A load port's lift moves a plate 360 mm up and down at up to 200 mm/s along a wall, and a slot sensor at each end of the travel must see that it has arrived; this part, on the plate's edge, cuts their beams. Measured out from the wall's face, the plate's edge is 12 mm thick and lies from 28 to 40 mm, the beam crosses at 9 mm, and the floor of the sensor's slot is at 3.5 mm. The slot is 5 mm wide, its middle is 0.6 mm outside the plate's edge, and each sensor sits level with the middle of the plate at its end of travel. The beam has to stay dark up to 3 mm beyond the end, where a buffer stops the plate; 400 a year, for dry indoor air.

Two sensors need one thin vane that passes them without touching. I laser cut it flat from 1.2 mm stainless 304, which needs no paint that could chip; it is tumbled to take off the burrs and passivated. At that thickness, lying against the plate's edge, it runs in the middle of the 5 mm slot with 1.9 mm free on either side. The vane reaches to 5 mm from the wall: 4 mm past the beam, and 1.5 mm short of the slot's floor. It is 8 mm wide along the travel, so the beam stays dark for 4 mm either side of the end position, which covers the 3 mm to the buffer. The head is 24 x 10 mm and fits on the 12 mm edge. Two M3 screws, 14 mm apart along the edge, keep the vane from turning. Plain 3.4 mm holes do: they let the vane shift by 0.2 mm either way at the screws and tilt a little, which together move it by up to 0.74 mm at the beam, 25 mm from them. Of its 4 mm there is 1 mm left beyond the 3 mm to the buffer, so it needs no setting.

CAD program (FreeCAD, mm):

```python
"""Lift flag. The origin is midway between the screws, on the face that lies against the plate's edge; x runs along the travel, and the wall's face is at y = -34."""

import FreeCAD as App
import Part
from FreeCAD import Vector


def pair(half, middle=0):
    return (middle - half, middle + half)


CLEAR = {3: 3.4}
SHEET = 1.2  # the vane's thickness
RAIL_15 = dict(top=28)
FORK_BEAM = 9
FLAG_W, FLAG_HOLES = 8, pair(7)
LIFT_PLATE_T = 12
BUFFER_OUT = RAIL_15["top"] + LIFT_PLATE_T / 2


def both_halves(right):
    return right + [(-p[0], *p[1:]) for p in reversed(right)]


def outline(points, thickness):
    """A plate with a closed outline through (u, v) or (u, v, corner radius)."""
    corners = [Vector(p[0], p[1], 0) for p in points]
    wire = Part.makePolygon(corners + corners[:1])
    plate = Part.Face(wire).extrude(Vector(0, 0, thickness))
    for u, v, radius in (p for p in points if len(p) == 3):
        middle = Vector(u, v, thickness / 2)
        edges = [e for e in plate.Edges if e.CenterOfMass.distanceToPoint(middle) < 1e-4]
        plate = plate.makeFillet(radius, edges)
    return plate


reach = BUFFER_OUT

half, edge = FLAG_W / 2, 12
vane = outline(both_halves([(half, FORK_BEAM - 4 - reach), (half, -5, 1), (edge, -5, 2), (edge, 5, 2)]), SHEET)
for x in FLAG_HOLES:
    vane = vane.cut(Part.makeCylinder(CLEAR[3] / 2, SHEET + 2, Vector(x, 0, -1)))

result = vane
Part.show(result)
```
